Inside a stainer, a carton of liquid reagents stands right behind the electronics. A partition is needed between them, and it must also hold up the rear of the pump deck. In mm: x back from the partition's rear face, y from the centre, z from the chassis floor.
- Floor: M3 nuts at (9, ±160).
- Deck: underside at z 122, with clearance holes for M3 screws from above at (−12, −125) and (−12, 67).
- Deck drip lip: x 6 to 8, down to z 113.
- Reagent tray: starts at x 2, from z 16 up.
- The well's side walls start at x 0.5, y ±188 to ±190.
- A cable passes each end inside y ±200.
- Load: 30 N down, possibly all on one deck fixing.
- Splashes of methanol and water; 1,000 a year.

A single 2 mm sheet of 5052, laser cut and bent, can be wall, foot and deck support. The wall is 380 mm wide, covering the ends of the well's side walls and leaving 10 mm for a cable at each end.

The foot is 340 mm long and turns back under the reagent tray, where there is free height. Two tabs, 30 mm wide, turn forward at the top and carry clinch nuts, so the deck is screwed down from above.

With all 30 N at a tab's tip, 18 mm from the wall, the stress is 30 × 18 / (30 × 2²/6) = 27 MPa, far below the sheet's yield of about 190 MPa.

Between the tabs the wall ends at z 116, 6 mm under the deck. The deck's drip lip reaches 3 mm lower than that edge and hangs behind it, so drops fall on the reagent side.

CAD program (FreeCAD, mm):

```python
"""Well wall. Parts the pack well from the electronics and carries the deck.

Drawn in the machine's coordinates: the wall's rear face is at x 304, the chassis floor at z 36.
"""

import FreeCAD as App
import Part
from FreeCAD import Vector
from math import sqrt

T, BASE = 2, 36  # sheet thickness and the top of the chassis
DECK = 160
WELL_FRONT = 304
WELL_BACK = 386
WELL_HALF = 188
WALL_SCREWS = [(WELL_FRONT - 12, y) for y in (-125, 67)]
FLOOR_SCREWS = [(x, y) for x in (WELL_FRONT + 9, WELL_BACK - 9) for y in (-160, 160)]
CLINCH_HOLE = {3: 4.2, 4: 5.4}
CLEAR = {3: 3.4, 4: 4.5}


def block(x, y, z):
    """A block that runs from z[0] to z[1]."""
    return Part.makeBox(x[1] - x[0], y[1] - y[0], z[1] - z[0], Vector(x[0], y[0], z[0]))


def holes(z, points, d, depth):
    """Round cutters that stand on the height z."""
    return [Part.makeCylinder(d / 2, depth, Vector(x, y, z)) for x, y in points]


def folded(y, path, width):
    """A strip of sheet along the middle line path, bent square at an inside radius of one thickness."""
    start, corner, end = [Vector(x, y, z) for x, z in path]
    u = (start - corner).normalize()
    v = (end - corner).normalize()
    centre = corner + (u + v) * (1.5 * T)

    def bend(r):
        return Part.Arc(centre - v * r, centre - (u + v) * (r / sqrt(2)), centre - u * r).toShape()

    inside, outside = T, 2 * T
    profile = Part.Wire([
        Part.makeLine(start + v * (T / 2), centre - v * inside),
        bend(inside),
        Part.makeLine(centre - u * inside, end + u * (T / 2)),
        Part.makeLine(end + u * (T / 2), end - u * (T / 2)),
        Part.makeLine(end - u * (T / 2), centre - u * outside),
        bend(outside),
        Part.makeLine(centre - v * outside, start - v * (T / 2)),
        Part.makeLine(start - v * (T / 2), start + v * (T / 2)),
    ])
    return Part.Face(profile).extrude(Vector(0, width, 0))


wall, top, low = WELL_FRONT - T / 2, DECK - 1.5 * T, BASE + T / 2
sheet = block((WELL_FRONT - T, WELL_FRONT), (-WELL_HALF - T, WELL_HALF + T), (BASE + 6, DECK - 8))
flanges = [folded(-170, [(WELL_FRONT + 15, low), (wall, low), (wall, BASE + 20)], 2 * 170)]
for x, y in WALL_SCREWS:
    flanges.append(folded(y - 15, [(wall, DECK - 20), (wall, top), (x - 7, top)], 30))
body = sheet.multiFuse(flanges).removeSplitter()

cutters = holes(BASE, FLOOR_SCREWS[:2], CLEAR[3], T)
cutters += holes(DECK - 2 * T, WALL_SCREWS, CLINCH_HOLE[3], T)

result = body.cut(cutters).removeSplitter()
Part.show(result)
```
